The turret turns on a desktop arm's base and houses its shoulder motor. Datum: the base axis, at the horn face under the floor; x runs along the motor, y to the rear.

- Horn: two hollow dowels, 3.34 mm, at x = ±7.5; four 2 mm screws on a 15 mm circle, two of them through the dowels. Its centre screw's head, 4.4 mm across, stands 0.6 mm proud.
- Shoulder axis: along y, 16.7 mm up.
- Motor: case 40.7 × 19.7 mm, centred at x = −10.2, dropped in from above. Tab fronts at y = −18.45, case end 30.5 mm behind them; holes 49.5 × 10 mm. A rib along x on the tab fronts, level with the shaft, is 50.7 mm long, 1.5 wide and 1.7 high.
- Behind each tab: a loose spacer, 8.5 × 17.6 × 8 mm, to be held for its screws.
- Rear pivot: M3 screw, locknut 5.5 mm across flats and 3.9 high; its ring seats at y = 20.5.
- Lid screws, 3x10, at x = −37 and 21, in cups that reach 1.8 mm below the box's rim.
- The lead's plug, 3.5 × 8 mm, must get out.

The arm sweeps 48 mm from the shoulder axis. Motor torque is 0.6 N m. Students assemble it; 4,000 a year.

Dropping everything in from above suggests an open box, and ABS moulding can form all the seats at once. The box is 73 × 41 × 27 mm with 2 mm walls, parted at its rim. Slides form the openings of the front and rear walls.

The motor's notch is 41.1 mm wide with a flared mouth. Its tabs bear inside the front wall, and at stall the two screw pairs carry 0.6 / 0.0495 = 12 N each. Ledges and ribs make a cradle for each spacer, so students needn't hold it while driving screws.

At the rear, two ribs form a slot that receives the locknut and stops it turning. The motor ends about 2 mm short of them. It needs that room: it is lowered behind the front wall, then pushed forward until its 1.7 mm rib enters a slot there. The floor has one round dowel hole and one radial slot, which accepts small errors in pitch. Posts for the lid are cored from below to avoid thick sections and tied to the end walls. A 5 × 9 mm port passes the plug.

The model, in build123d:

```python
"""Turret box. Open box on the base horn; the shoulder servo drops into the notch in its front wall."""

import math
from functools import cache
from build123d import *

WALL = 2
DRAFT = 0.5
SLOPE = math.tan(math.radians(DRAFT))
SEAT = 0.05  # room between a drafted wall and what seats on it
LEAD_IN = 0.3
INSIDE_R = 0.5
M3_CLEAR, M3_PILOT = 3.2, 2.4
FORK_CLEAR = 2.4
BIG_CLEAR = 3.6
STD_LENGTH, STD_WIDTH, STD_OFFSET = 40.7, 19.7, 10.2
STD_TAB_T = 2.5
STD_HOLES = (49.5, 10)
STD_RIB = 1.5
SERVO_PLAY = 0.2
PIVOT_PCD, PIVOT_BORE = 15, 8
DOWEL_D = 3.3
DOWEL_SLOT = DOWEL_D + 0.4  # the second dowel's hole is this long toward the first
NUT_AF = 5.5
LOCKNUT_HEIGHT = 3.9
NUT_SEAT, NUT_PLAY, CAGE_T, CAGE_SLOT = 1.1, 0.15, 1.1, 3.6
TURRET_LENGTH, TURRET_WIDTH, TURRET_HEIGHT, TURRET_X, TURRET_R = 73, 41, 27, -7.5, 3
SHOULDER_HEIGHT = 16.7
LID_SCREW_XS = (-37, 21)
LID_RECESS = 2.2
LID_CUP_FLOOR = 1.6
LID_CUP = LID_RECESS + LID_CUP_FLOOR - WALL
LIP_PLAY = 0.15
POST_D, POST_PILOT_DEPTH = 6, 10
TURRET_PORT_X, TURRET_PORT = 20, (5, 9)
SPACER = (8.5, 17.6, 8)
CRADLE_Y, CRADLE_TOP = -13.8, 23
SHOULDER_TAB_Y = -TURRET_WIDTH / 2 + WALL + SEAT
RIB_T = 1.5
UP = (Align.CENTER, Align.CENTER, Align.MIN)
DOWN = (Align.CENTER, Align.CENTER, Align.MAX)


def level(z):
    return Plane.XY.offset(z)


def across(y):
    """The XZ plane at y; its normal points to -y."""
    return Plane.XZ.offset(-y)


def around(radius, count, start=0):
    turns = [math.radians(start + 360 * k / count) for k in range(count)]
    return [(radius * math.cos(t), radius * math.sin(t)) for t in turns]


@cache
def tub(centre, length, width, radius, z0, z1, true_at, plane=Plane.XY, floor_r=0):
    """A drafted block from z0 to z1 that widens upward, and is length x width at the height true_at."""
    less = (true_at - z0) * SLOPE
    with BuildPart() as block:
        with BuildSketch(plane.offset(z0)):
            with Locations(centre):
                RectangleRounded(length - 2 * less, width - 2 * less, radius - less)
        extrude(amount=z1 - z0, taper=-DRAFT)
        if floor_r:
            fillet(edges().group_by(Axis(plane.origin, plane.z_dir))[0], floor_r)
    return block.part


def peg(d, height, draft=DRAFT, align=UP, mode=Mode.ADD):
    """A drafted round boss or core pin, d across at its root."""
    tip = d / 2 - height * math.tan(math.radians(draft))
    Cone(*((d / 2, tip) if align == UP else (tip, d / 2)), height, align=align, mode=mode)


def servo_notch(length, depth):
    """A notch from a wall's rim, at the origin, that takes a servo's case; its mouth has a lead-in."""
    half, mouth = length / 2 + SERVO_PLAY, 2 * LEAD_IN
    side = [(half, -depth), (half, -mouth), (half + 2 * mouth, mouth)]
    Polygon(*side, *[(-x, y) for x, y in reversed(side)], align=None)


@cache
def dowel_holes(turn=0, wider=0):
    """A round hole locates a hub's first dowel; a radial slot grips the second by its flanks and takes up the scatter of their distance"""
    first, second = around(PIVOT_PCD / 2, 2, turn)
    with BuildSketch() as holes:
        with Locations(first):
            Circle((DOWEL_D + wider) / 2)
        with Locations(second):
            SlotOverall(DOWEL_SLOT + wider, DOWEL_D + wider, rotation=turn)
    return holes.sketch


@cache
def pivot_holes(turn=0, driven=False, wider=0):
    """The floor's centre hole and four screw holes; if driven, two opposite ones are widened for the horn's dowels."""
    with BuildSketch() as holes:
        Circle(PIVOT_BORE / 2)
        with Locations(*around(PIVOT_PCD / 2, 4, turn)):
            Circle(FORK_CLEAR / 2)
        if driven:
            add(dowel_holes(turn, wider))
    return holes.sketch


NUT_ROOM = (NUT_AF + NUT_PLAY, LOCKNUT_HEIGHT + NUT_PLAY)
NUT_CORNER = NUT_ROOM[0] / math.sqrt(3)


@cache
def nut_cage(below):
    """Two ribs behind a wall that hold a pivot's locknut; the pivot lies on the wall's outer face at the origin, with the inside toward +y"""
    grow = below * SLOPE
    with BuildPart() as ribs:
        with BuildSketch(level(-below)):
            with Locations((CAGE_SLOT / 2 - grow, NUT_SEAT)):
                Rectangle((NUT_ROOM[0] - CAGE_SLOT) / 2 + CAGE_T + 2 * grow, NUT_ROOM[1] + CAGE_T + grow, align=Align.MIN)
            mirror(about=Plane.YZ)
        extrude(amount=below + NUT_CORNER, taper=DRAFT)
    return ribs.part


@cache
def nut_slot():
    """The slot down which the locknut drops into its cage, to rest on two flats and be kept from turning"""
    wide, deep = NUT_ROOM
    way_down = tub((0, NUT_SEAT + deep / 2), wide, deep, 0.2, -NUT_CORNER, 2 * wide, 0)
    with BuildPart() as slot:
        with BuildSketch(Plane.XZ):
            Polygon((0, -NUT_CORNER), (wide, 0), (wide, 3 * wide), (-wide, 3 * wide), (-wide, 0), align=None)
        extrude(amount=-2 * deep)
        add(way_down, mode=Mode.INTERSECT)
    return slot.part


STD_HOLE_XS = [-STD_OFFSET + side * STD_HOLES[0] / 2 for side in (-1, 1)]
STD_HOLE_SPOTS = [(x, side * STD_HOLES[1] / 2) for x in STD_HOLE_XS for side in (-1, 1)]
TURRET_PIVOT = Location((0, TURRET_WIDTH / 2, SHOULDER_HEIGHT), (0, 0, 180))


def turret_room():
    return tub((TURRET_X, 0), TURRET_LENGTH - 2 * WALL, TURRET_WIDTH - 2 * WALL, TURRET_R - WALL, WALL, TURRET_HEIGHT + 1, SHOULDER_HEIGHT, floor_r=INSIDE_R)


post_top = TURRET_HEIGHT - LID_CUP
notch_z = SHOULDER_HEIGHT - STD_WIDTH / 2 - SERVO_PLAY
room = turret_room()
shell = tub((TURRET_X, 0), TURRET_LENGTH, TURRET_WIDTH, TURRET_R, 0, TURRET_HEIGHT, SHOULDER_HEIGHT)
cage, slot = nut_cage(SHOULDER_HEIGHT - WALL), nut_slot()
with BuildPart() as box:
    add(shell)
    fillet(edges().group_by(Axis.Z)[0], 1)
    add(room, mode=Mode.SUBTRACT)

    # Posts for the lid's screws, cored from below and tied to the end walls
    for x, end in zip(LID_SCREW_XS, (-1, 1)):
        wall_x = TURRET_X + end * (TURRET_LENGTH - WALL) / 2
        with Locations((x, 0, WALL)):
            peg(POST_D, post_top - WALL)
        with BuildSketch(level(WALL)):
            with Locations(((x + wall_x) / 2, 0)):
                Rectangle(abs(wall_x - x), RIB_T)
        extrude(amount=post_top - WALL - 2, taper=DRAFT)
        with Locations((x, 0, post_top)):
            peg(M3_PILOT + 0.1, POST_PILOT_DEPTH, align=DOWN, mode=Mode.SUBTRACT)
        with Locations((x, 0, 0)):
            peg(M3_CLEAR, post_top - POST_PILOT_DEPTH, mode=Mode.SUBTRACT)

    # A cradle for each servo spacer: it stands on a ledge, between the servo and a guide rib, and a second rib backs it against its screws
    room_for = LIP_PLAY - (SHOULDER_HEIGHT - WALL) * SLOPE
    back = SHOULDER_TAB_Y + STD_TAB_T + SPACER[2] + room_for
    for x, end in zip(STD_HOLE_XS, (-1, 1)):
        wall_x = TURRET_X + end * (TURRET_LENGTH - WALL) / 2
        with BuildSketch(level(WALL)):
            for y, tip in ((CRADLE_Y, x + end * (SPACER[0] / 2 + room_for)), (back, x - end * SPACER[0] / 4)):
                with Locations(((tip + wall_x) / 2, y)):
                    Rectangle(abs(wall_x - tip), RIB_T, align=(Align.CENTER, Align.MIN))
        extrude(amount=CRADLE_TOP - WALL, taper=DRAFT)
        with BuildSketch(level(WALL)):
            with Locations((x, CRADLE_Y)):
                Rectangle(RIB_T, back + RIB_T / 2 - CRADLE_Y, align=(Align.CENTER, Align.MIN))
        extrude(amount=SHOULDER_HEIGHT - SPACER[1] / 2 - WALL, taper=DRAFT)

    with Locations(TURRET_PIVOT):
        add(cage)
        add(slot, mode=Mode.SUBTRACT)
    with BuildSketch():
        add(pivot_holes(driven=True))
    extrude(amount=WALL, mode=Mode.SUBTRACT)

    with BuildSketch(across(-TURRET_WIDTH / 2 + WALL + 0.5)):
        with Locations((-STD_OFFSET, TURRET_HEIGHT)):
            servo_notch(STD_LENGTH, TURRET_HEIGHT - notch_z)
        with Locations((0, SHOULDER_HEIGHT)):
            with Locations((-STD_OFFSET, 0)):
                Rectangle(STD_LENGTH + 11, STD_RIB + 2 * SERVO_PLAY)
            with Locations(*STD_HOLE_SPOTS):
                Circle(BIG_CLEAR / 2)
    extrude(amount=WALL + 1, mode=Mode.SUBTRACT)

    # Idle pivot and the way out for the lead
    with BuildSketch(across(TURRET_WIDTH / 2 + 0.5)):
        with Locations((0, SHOULDER_HEIGHT)):
            Circle(M3_CLEAR / 2)
            with Locations((TURRET_PORT_X, 0)):
                RectangleRounded(*TURRET_PORT, 1.5)
    extrude(amount=WALL + 1, mode=Mode.SUBTRACT)

result = box.part
```
